This is the moving arm of a sprung guitar capo: a handle above the pivot, a jaw below it. Coordinates are mm from the pivot, jaws at rest.

From rest it turns 45° to open, and 11.7° to close until the pads meet, on a 4.4 pin, in a slot 9.7 wide at the pivot that narrows 1.5° a side toward 155°. The jaw carries a rubber pad, 24.5 × 9.5, centred at (0.3, -23.7) on a face leaning 13.5°, tip toward -x. The pad's groove is 6.4 wide, 1.7 deep at the pivot end and 0.8 near the tip. A spring's U-shaped hook, 2 mm wire with a 4.8 gap, pushes the handle's inner face at (-25.7, 43.8) with up to 25 N. It slides 5 toward the handle's end as the lever opens, and must not slip off.

At 45° the handle must stop on the fixed handle, whose top has corners (-71, 6, r12), (-59.5, 10, r10) and (-42, 5.3, r40). Allow for 150 N at the handle's end and 70 N on the pad. Sweaty hands; 100,000 a year.

The lever is a bent bar 11 mm wide, die-cast in A380 aluminium, drilled, tumbled and painted. Its die parts along the narrow sides and opens at 10°, which leaves the outer face clean.

The lug is 9.2 mm wide with a 4.5 mm hole, and tapers much as the slot does, so it keeps its play as it turns.

A 2.5 mm rib stiffens the handle and fits inside the hook. Its end leans over the handle's face and so traps the wire, yet follows the die's pull and needs no slide.

The stop is a low swelling about 62 mm from the pivot. A 150 N grip at the end is at most 12 mm beyond it, about 90 MPa in a section 3.4 mm thick.

The tongue that keys the pad grows toward the pivot and runs into the lug, so it also stiffens the jaw where 70 N bends it most.

The model, in CadQuery:

```python
"""Lever."""

import math

import cadquery as cq

WIDTH = 12.5
LEVER_WIDTH = 11
LEVER_EDGE = 1
DRAFT, CORE_DRAFT = 1.5, 5
INSIDE_R = 0.8
ROOT_R = 0.4
COAT = 0.04
OPENING = 45  # degrees; the middle of the jaw's pad then stands 29 from the pad on the fixed arm
THROAT, BAR_LEAN, TIP_THICK = (-22, -8), 20.5, 5.5
BAR_LIP = [(55.5, 0, 0.2), (55.8, 0.7, 0.8), (57.8, 0.7, 0.8)]  # from the throat; the lip at the fixed arm's lower end
BAR_BACK = [(-16.5, -34.5, 110), (-33.5, -7, 39)]
SHORT_HANDLE = [(-58.5, 0.5, 10), (-62.5, -10.5, 2.5), (-70.5, -10, 6), (-71, 6, 12), (-59.5, 10, 10), (-42, 5.3, 40)]
POST_TOP = [(-23.5, 7.5, 8), (-16.5, 1.5, 8), (4.5, 9.6, 6.4), (5, -6, 6.4)]
SLOT = 9.7
PIVOT_HOLE = 4.5
COUNTERSINK = 5
KNEE, JAW_LENGTH, JAW_THICK, JAW_BEVEL, JAW_LEAN = (6.7, 3), 40.7, 3.4, 2.2, -13.5
NOSE_THICK, NOSE_R = 2.2, 3  # the jaw's tip, and its rounded corners
NECK_JAW = [(0, 0, 9.5), (JAW_LENGTH, 0, 0), (JAW_LENGTH, NOSE_THICK, 0),
            (JAW_LENGTH - JAW_BEVEL, JAW_THICK, 1.5), (-2.4, JAW_THICK, 14)]  # from the knee
LONG_HANDLE = [(-3.3, 26, 180), (-20.8, 44, 200), (-39.5, 61.5, 5), (-45.5, 58.8, 1.3),
               (-44.4, 56.6, 1.2), (-40, 57.2, 1.5), (-23.5, 42, 200), (-7.3, 23.5, 200)]
LEVER_PULL = 10  # its die opens this way
LUG = [(7, -4, 0), (8, 4, 0), (-3.5, 3.5, 3.4), (-3.5, -3.5, 3.4)]
GUSSET, GUSSET_WIDTH = [(8, 2, 0), (3.3, 13, 0), (1, 2, 0)], 7.5  # from the lug up the handle
SIDE_PLAY = 0.35  # of the painted lug at the pivot, both sides together; the tapers leave 0.1 to 0.25 a side at its rim
LUG_NARROWS, LUG_TAPER = 145, 2  # nearly as the slot does, so that it keeps its play as it turns
LUG_WIDTH = SLOT - SIDE_PLAY - 4 * COAT
SEAT_NEAR = cq.Vector(-26.5, 43, 0)  # the spring bears on the inner face next to this point
RIB = [(-3.1, -1.5, 0), (0.7, 4.2, 0.6), (-29, 4.7, 3), (-35.5, 1.7, 0)]  # stiffens the handle; its undercut end catches the hook
STOP = [(5, -2, 0), (9.5, 3.3, 2), (14, 3.8, 2), (20.5, -2, 0)]  # a low swelling where the handles meet
RIB_WIDTH, STOP_WIDTH, STOP_TAPER = 2.5, 8.4, 30
NECK_PAD_AT = 27.5
JAW_TONGUE = [(-22, -1, 0), (-22, 5, 0), (-17, 1.7, 4), (6, 0.6, 1), (9, -1, 0)]
TONGUE_WIDTH = 6
REACH = 50  # more than any fin extends from its origin


def way(angle):
    return cq.Vector(math.cos(math.radians(angle)), math.sin(math.radians(angle)), 0)


def turned(angle):
    """The XY plane, turned about the pivot."""
    return cq.Plane((0, 0, 0), way(angle), (0, 0, 1))


def slanted(start, lean, down, across=0):
    """The point (x, y) so far down a leaning line, and so far to its right."""
    point = cq.Vector(*start) + way(lean) * across + way(lean - 90) * down
    return point.x, point.y


def outline(corners, plane=cq.Plane.XY()):
    """A closed wire through corners (x, y, radius)."""
    points = [cq.Vector(x, y, 0) for x, y, _ in corners]
    wire = cq.Workplane(plane)
    for i, point in enumerate(points):
        radius = corners[i][2]
        back = (points[i - 1] - point).normalized()
        ahead = (points[(i + 1) % len(points)] - point).normalized()
        half = back.getAngle(ahead) / 2
        start = point + back * (radius / math.tan(half))
        wire = wire.lineTo(start.x, start.y) if i else wire.moveTo(start.x, start.y)
        if radius:
            middle = point + (back + ahead).normalized() * (radius / math.sin(half) - radius)
            end = point + ahead * (radius / math.tan(half))
            wire = wire.threePointArc((middle.x, middle.y), (end.x, end.y))
    return wire.close()


def slab(corners, width, plane=cq.Plane.XY()):
    """An outline extruded to this width, with the plane in its middle."""
    return outline(corners, plane).extrude(width).translate(plane.zDir * (-width / 2))


def fin(corners, width, plane, toward, taper=DRAFT, edge=0):
    """A profile that has this width at the plane's origin and narrows toward a direction, with rounded edges."""
    slope = math.tan(math.radians(taper))
    base = width / 2 + REACH * slope
    wedge = (
        cq.Workplane(cq.Plane(plane.origin, toward, toward.cross(plane.zDir)))
        .workplane(offset=-REACH)
        .polyline([(width / 2 / slope, 0), (-REACH, base), (-REACH, -base)])
        .close()
        .extrude(2 * REACH)
    )
    part = slab(corners, 2 * width, plane).intersect(wedge)
    if edge:
        part = part.edges("not |Z").fillet(edge)
    return part


BAR_TIP = [(*slanted(THROAT, BAR_LEAN, down, out), radius) for down, out, radius in BAR_LIP]
TIP_X, TIP_Y, _ = BAR_TIP[-1]
BODY_SIDE = [(*THROAT, 0.5), *BAR_TIP, (TIP_X - TIP_THICK, TIP_Y, 2.5), *BAR_BACK, *SHORT_HANDLE, *POST_TOP]
LEVER_SIDE = [(*slanted(KNEE, JAW_LEAN, down, out), radius) for down, out, radius in NECK_JAW] + LONG_HANDLE
JAW = cq.Plane((*slanted(KNEE, JAW_LEAN, NECK_PAD_AT), 0), way(JAW_LEAN - 90), way(JAW_LEAN) * -1)
# the inner face is an arc where the spring bears
SEAT_ARC = min(outline(LEVER_SIDE).edges().vals(),
               key=lambda e: e.distance(cq.Vertex.makeVertex(*SEAT_NEAR.toTuple())))
SEAT_POINT = SEAT_ARC.arcCenter() + (SEAT_NEAR - SEAT_ARC.arcCenter()).normalized() * SEAT_ARC.radius()
SEAT = cq.Plane(SEAT_POINT, cq.Vector(0, 0, 1).cross(SEAT_POINT - SEAT_NEAR), (0, 0, 1))


def tongue(corners, taper):
    """A key along X that narrows upward by the taper."""
    return (
        fin(corners, TONGUE_WIDTH, cq.Plane.XZ(), cq.Vector(0, 0, 1), taper)
        .edges("not |Y")
        .filter(lambda e: e.Center().z > 0.2)
        .fillet(INSIDE_R)
    )


def lever_casting():
    inward, through_jaw = way(LEVER_PULL + 180), cq.selectors.ParallelDirSelector(JAW.zDir)
    stop = fin(STOP, STOP_WIDTH, SEAT, SEAT.yDir, STOP_TAPER, LEVER_EDGE).cut(
        slab(BODY_SIDE, WIDTH, turned(-OPENING))
    )
    lever = (
        slab(LEVER_SIDE, LEVER_WIDTH)
        .edges(through_jaw)
        .fillet(NOSE_R)
        .faces("|Z")
        .edges(-through_jaw)
        .fillet(LEVER_EDGE)
    )
    parts = (
        lever.add(fin(LUG, LUG_WIDTH, turned(LEVER_PULL), way(LUG_NARROWS), LUG_TAPER))
        .add(fin(GUSSET, GUSSET_WIDTH, turned(LEVER_PULL), inward))
        .add(fin(RIB, RIB_WIDTH, SEAT, inward, edge=ROOT_R))
        .add(stop)
    )
    # the roots are the edges that none of the parts had
    part_edges = cq.Compound.makeCompound(parts.edges().vals())
    lever = (
        parts.combine()
        .edges()
        .filter(lambda e: part_edges.distance(cq.Vertex.makeVertex(*e.positionAt(0.5).toTuple())) > 1e-3)
        .fillet(ROOT_R)
    )
    key = tongue(JAW_TONGUE, CORE_DRAFT).val().moved(cq.Location(JAW))
    return lever.union(cq.Workplane(obj=key))


# the countersink is on the lug's -Z face, where the pin goes in
LUG_FACE = -LUG_WIDTH / 2
pivot_hole = (
    cq.Workplane("XZ")
    .polyline([
        (0, LUG_FACE - SLOT),
        (COUNTERSINK / 2, LUG_FACE - SLOT),
        (COUNTERSINK / 2, LUG_FACE),
        (PIVOT_HOLE / 2, LUG_FACE + (COUNTERSINK - PIVOT_HOLE) / 2),
        (PIVOT_HOLE / 2, LUG_FACE + SLOT),
        (0, LUG_FACE + SLOT),
    ])
    .close()
    .revolve(360, (0, 0, 0), (0, 1, 0))
)

result = lever_casting().cut(pivot_hole)
```
